A robot's loudspeakers sit in the sides of its head, each under a round ear. Datum: the outer face of the metal bracket that carries the speaker, at the speaker's centre.
- Speaker: flange 40 mm square and 0.8 mm thick, lying on the bracket, with holes on a 33 mm square.
- The bracket is 2.28 mm thick and has 3.4 mm holes in the same places. Screws, 2.9 × 9.5 mm, come from inside the head.
- The head's skin has a round hole of 101 mm here. Its surface is curved: at the hole's edge it is 16 to 17 mm out from the datum at front and back, and 10 to 11 mm at top and bottom.
- Sound must get out; children's fingers must not get in.
- It is handled and wiped daily, and no screw heads may show.
- Two per robot, 600 a year.

One piece has to be cover, grille and speaker clamp, and that combination is what moulding does well. A small ABS mould that opens at the rim is reasonable for 600 a year.

The cup is 100 mm across, at least 0.5 mm clear of the head's hole all round, and stands 25 mm out, so 8 to 9 mm shows at front and back, and 14 to 15 mm at top and bottom. Its wall is 2.2 mm and its face 2.5 mm, with 1 degree of draft and a 3 mm round outside.

Four posts start 0.8 mm from the bracket, exactly the flange's thickness. The screws that hold the ear therefore clamp the speaker as well. Each post is cored from both ends, for the screw inside and by a 4 mm pin outside, so that there is no thick lump to sink.

The grille has 37 holes of 3.4 mm, far too small for a finger.

CAD program (build123d, mm):

```python
"""Ear. A cup over a loudspeaker; z = 0 is the outer face of the speaker's bracket, and z points out of the head."""

import math
from build123d import *

EAR_D, EAR_X = 100, 171
SPEAKER_PITCH = 33  # between the screw holes, both ways
SLIGHT, EASY = 0.6, 1  # drafts of moulded pieces
EAR_RIM = 3
CHASSIS_HALF = 146
FLIP = Rot(0, 180, 0)
LOW = (Align.CENTER, Align.CENTER, Align.MIN)


def pin(d, depth):
    """What a drafted core pin leaves, from z = 0 down."""
    return Solid.make_cone(d / 2 - depth * math.tan(math.radians(SLIGHT)), d / 2, depth, Plane.XY.offset(-depth))


def core_plug(d, height, draft):
    """The hollow of a round cup, from z = 0 up."""
    plug = Solid.make_cone(d / 2, d / 2 - height * math.tan(math.radians(draft)), height)
    return plug.fillet(1, [plug.edges().sort_by(Axis.Z)[-1]])


def ear_inside():
    return Pos(0, 0, EAR_RIM) * core_plug(EAR_D - 4.4, EAR_X - CHASSIS_HALF - EAR_RIM - 2.5, EASY)


high = EAR_X - CHASSIS_HALF
with BuildPart() as ear:
    with BuildSketch(Plane.XY.offset(EAR_RIM)):
        Circle(EAR_D / 2)
    extrude(amount=high - EAR_RIM, taper=EASY)
    fillet(ear.edges().sort_by(Axis.Z)[-1], 3)
    add(ear_inside(), mode=Mode.SUBTRACT)
    with Locations((0, 0, 0.8)):
        with GridLocations(SPEAKER_PITCH, SPEAKER_PITCH, 2, 2):
            Cone(2.9, 3.2, high - 3, align=LOW)
            add([FLIP * pin(2.4, 9), Pos(0, 0, high - 0.8) * pin(4, 12)], mode=Mode.SUBTRACT)
    with BuildSketch(Plane.XY.offset(high)):  # grille
        for radius, count in ((0, 1), (5.5, 6), (11, 12), (16.5, 18)):
            with PolarLocations(radius, count):
                Circle(1.7)
    extrude(amount=-2.5, mode=Mode.SUBTRACT)

result = ear.part
```
